Half of a 5.5 t vehicle battery hangs on this crosswise support. Datums are the bulkhead behind it, the vehicle's centre plane and the support's own top level. The battery rests on two seats, 230 mm across and 110 mm along the vehicle, centred 1,200 mm either side of the centre plane and 235 mm from the bulkhead. Each takes 13.5 kN, and twice that in jolts. Two hanger plates stand on the top, 590 mm from the centre plane, and reach 275 mm from the bulkhead. The battery's hooks pass 326 mm from the bulkhead and turn in below, with their noses 210 mm under the top level. A fork lift slides the battery in sideways, at least 36 mm raised. The side panels are 1,497 mm from the centre plane. It hangs in road spray, and 80 are made a year.

A rectangular tube gives flat faces for seats, hangers and bulkhead, and needs only two saw cuts and a plate on each end. I take 300 × 100 × 10 mm in S355, 2,800 mm long, lying flat.

The 300 mm width reaches 10 mm past the seats, and stays 26 mm clear of the hooks. The tube's corners are rounded to 20 mm, so the last 10 mm of each seat lies over the rounding, and the weld along that edge has a gap of 2.7 mm to fill. The height is limited from below. With the battery raised by 36 mm the noses pass 174 mm under the top. A 100 mm tube leaves 74 mm there, which is the fork-lift driver's margin.

Each seat stands 610 mm outside its hanger. In a jolt 27 kN bends the tube with 16.5 kN m, and its 250,000 mm³ then see 66 MPa, without counting the weld to the bulkhead. The tube stops 97 mm inside the side panels. With open ends, road spray would rust it from inside, where paint hardly reaches. So a 5 mm plate is welded on all round at each end, which leaves 92 mm to the panels. The plates are 290 × 90 mm: they lap the 10 mm wall by half, and the other half seats the weld, which then doesn't stand out past the tube's faces.

CAD program (build123d, mm):

```python
"""Battery ledge. The origin is the tube's centre, on the vehicle's centre plane: the bulkhead is at y = -150 and the top level at z = 50."""

from build123d import *

POST_WALL = 10
LEDGE_W = 300
LEDGE_H = 100
LEDGE_L = 2800
LEDGE_END_T, LEDGE_END_STEP = 5, 5  # end plates, and how far they are set in from the tube's faces to seat the weld
CUT = Mode.SUBTRACT

with BuildPart() as ledge:
    with BuildSketch(Plane.YZ):  # a rectangular tube's section, EN 10219
        RectangleRounded(LEDGE_W, LEDGE_H, 2 * POST_WALL)
        RectangleRounded(LEDGE_W - 2 * POST_WALL, LEDGE_H - 2 * POST_WALL, POST_WALL, mode=CUT)
    extrude(amount=LEDGE_L / 2, both=True)
    # End plates, welded on all round against road spray; the beads are left out
    with BuildSketch(Plane.YZ.offset(LEDGE_L / 2), Plane.YZ.offset(-LEDGE_L / 2 - LEDGE_END_T)):
        RectangleRounded(LEDGE_W - 2 * LEDGE_END_STEP, LEDGE_H - 2 * LEDGE_END_STEP, 2 * POST_WALL - LEDGE_END_STEP)
    extrude(amount=LEDGE_END_T)

result = ledge.part
```
